A robot's brush head is lowered onto its body from above, and hangs there by a hinge on each side. This is the body's half of the right hinge. Measure from the 8 mm hinge pin. Three M6 nuts in the body's flat wall lie 36 mm behind it, 20 mm up and 20 mm down, and 56 mm behind it at its height. The wall begins only 22 mm behind the pin, whose inner end takes a clip on the plate's inner side. The head's bracket runs 11 mm outside the wall; from it a 13.9 mm boss round the pin and a 14 mm lug, 20 mm above, reach inward to 5 mm from the wall. The lug presses forward with 483 N at rest, and must be free to swing back 20 degrees. A fall caught by the safety rope pulls the pin with an estimated 850 N. From 32 mm behind the pin a belt runs 12 mm off the wall, and a flange begins 73 mm behind it. We build 200 a year.

The head has to find its place by itself, so the hinge half is a saddle open at the top. It is laser cut from 10 mm 6061, and one milling set-up adds saddle, bevel and holes.

- The saddle is 14 mm wide and 6 mm deep, with a round end. The boss drops into it and lines up the holes for the pin.
- The lug hangs on the upright front wall. The rear wall slants, and stops it after 20 degrees. It stays upright for the first 4 mm, so the boss can't climb out.
- A 4 mm web behind the saddle ties both walls together and holds the pin. At 850 N the pin presses it with 850 / (8 × 4) = 27 MPa.
- The top outer edge is bevelled by 3 mm, which with 1 mm of side play guides the head in from 4 mm off.
- The screws are countersunk, because the belt passes 2 mm from the plate's face. The plate ends 68 mm behind the pin, short of the flange.

The model, in build123d:

```python
"""Right coupling plate."""

import math
from build123d import *

CLEAR = {3: 3.4, 4: 4.5, 5: 5.5, 6: 6.6, 8: 9, 10: 10.5, 12: 13}
SUNK_HEAD = {4: (8.96, 2.5), 6: (13.44, 4)}  # ISO 10642: diameter, key
FLOAT_SWING = 20
LUG_D = 14
LUG_L = 6
LUG_UP = 20
TOW_T, TOW_FRONT, TOW_HORN, TOW_REAR, TOW_TOP, TOW_TONGUE, TOW_BOTTOM = 10, -16, -11, 68, 32, -14, -32  # coupling plate, from the pin
TOW_SCREWS = [(36, -20), (36, 20), (56, 0)]
TOW_LEAD = 3
TOW_LEAD_ANGLE = 30
SADDLE_WALL = 4  # upright behind the boss, so that it can't climb out
RING_PIN_HOLE = 8.2


def saddle(top):
    """The boss drops to its round end; the lug above it hangs on the upright front wall, and meets the slanted rear one when the head is lifted."""
    r, foot = LUG_D / 2, Vector(LUG_D / 2, SADDLE_WALL)
    to_lug = Vector(0, LUG_UP).rotate(Axis.Z, -FLOAT_SWING) - foot
    wall = to_lug.rotate(Axis.Z, -math.degrees(math.asin(r / to_lug.length)))
    with BuildSketch() as pocket:
        Polygon((-r, 0), (r, 0), foot, foot + wall * ((top - SADDLE_WALL) / wall.Y), (-r, top), align=None)
        Circle(r)
    return pocket.sketch


def coupling_blank():
    front, rear = TOW_SCREWS[0][0] - 12, TOW_REAR - 16
    with BuildSketch() as outline:
        Polygon((TOW_FRONT, TOW_TONGUE), (front - 8, TOW_TONGUE), (front, TOW_BOTTOM), (rear, TOW_BOTTOM), (TOW_REAR, -12), (TOW_REAR, 12), (rear, TOW_TOP),
                (TOW_HORN, TOW_TOP), (TOW_FRONT, 8), align=None)
        fillet(outline.vertices(), 4)
    return outline.sketch


TOW_LEAD_H = TOW_LEAD / math.tan(math.radians(TOW_LEAD_ANGLE))
side = 1

web = TOW_T - LUG_L
with BuildPart() as plate:
    extrude(coupling_blank(), TOW_T)
    extrude(Plane.XY.offset(web) * saddle(TOW_TOP), LUG_L, mode=Mode.SUBTRACT)
    with BuildSketch(Plane.YZ):
        Polygon((TOW_TOP - TOW_LEAD_H, TOW_T), (TOW_TOP, TOW_T - TOW_LEAD), (TOW_TOP, TOW_T), align=None)
    extrude(amount=TOW_REAR, both=True, mode=Mode.SUBTRACT)
    Hole(RING_PIN_HOLE / 2)
    with Locations(*[(x, y, TOW_T) for x, y in TOW_SCREWS]):
        CounterSinkHole(CLEAR[6] / 2, SUNK_HEAD[6][0] / 2, counter_sink_angle=90)
    if side > 0:
        mirror(about=Plane.XY, mode=Mode.REPLACE)

result = plate.part
```
